In each pole of a 600 A bus plug a flat conductor, 6 mm thick and 50 mm high, stands square out of the back of a moulded base, and a bracket must tie the two together. Taking the rear face of the base's 10 mm wall and the conductor's left face and mid-height as datums, the wall has two 7.2 mm holes 29 mm to the left and the conductor two 6.2 mm holes 24 mm behind the wall, each pair 13 mm above and below mid-height; other screws leave 31 mm free above mid-height and 40 mm below. The bracket carries no working current, but at a short circuit about 150 mm of conductor pushes sideways on it at some 6 kN per metre, or 0.9 kN, and the copper may be near 105 °C; 1,800 are needed a year.

This is an angle between two faces at 90°, with a sideways push of 0.9 kN at the conductor. It carries no working current, so mild steel will do: laser cut, bent once, drilled, tapped and zinc plated.

The sheet is 6 mm thick for two reasons. The foot can be tapped M6 with a full diameter of thread, so screws from the front of the base need no loose nuts in the hollow behind it. And it holds: 900 N at 21 mm from the middle of the foot gives 900 × 21 / (38 × 6² / 6) = 83 MPa across the tapped holes.

The clip is 50 mm high, like the conductor, which fits between the other screws. Its foot runs 40 mm along the wall and its leg reaches 36 mm back, past two 6.2 mm rivet holes. The inside radius is one thickness, and all four holes lie clear of the bend.

CAD program (CadQuery, mm):

```python
"""Strap clip. X runs to the right, Y to the rear and Z up.

The wall's rear face is at Y = 56, the conductor's left face at X = -3 and its mid-height at Z = 105.
"""

import cadquery as cq

BAR_T = 6
BAR_H = 50
STRAP_Z = 105
BASE_Y = 46
BASE_TOP = 10
CLIP_SCREWS = [(-32, 92), (-32, 118)]
CLIP_T, CLIP_RIVET_Y, RIVET_PITCH = 6, 80, 26


def pierce(body, plane, points, d, reach=7):
    return body.cut(plane.pushPoints(points).circle(d / 2).extrude(reach, both=True))


x, y = -(BAR_T + CLIP_T) / 2, BASE_Y + BASE_TOP + CLIP_T / 2
inner = (x - CLIP_T / 2, y + CLIP_T / 2)
outer = (x + CLIP_T / 2, y - CLIP_T / 2)

clip = (
    cq.Workplane("XY", origin=(0, 0, STRAP_Z))
    .polyline([
        (-43, outer[1]),
        outer,
        (outer[0], CLIP_RIVET_Y + 12),
        (inner[0], CLIP_RIVET_Y + 12),
        inner,
        (-43, inner[1]),
    ])
    .close()
    .extrude(BAR_H / 2, both=True)
)
# the inside radius of the bend is one thickness
clip = clip.edges(cq.selectors.NearestToPointSelector((*inner, STRAP_Z))).fillet(CLIP_T)
clip = clip.edges(cq.selectors.NearestToPointSelector((*outer, STRAP_Z))).fillet(2 * CLIP_T)

clip = pierce(clip, cq.Workplane("XZ", origin=(0, y, 0)), CLIP_SCREWS, 6)
clip = pierce(
    clip,
    cq.Workplane("YZ", origin=(x, 0, 0)),
    [(CLIP_RIVET_Y, STRAP_Z + s * RIVET_PITCH / 2) for s in (1, -1)],
    6.2,
)

result = clip
```
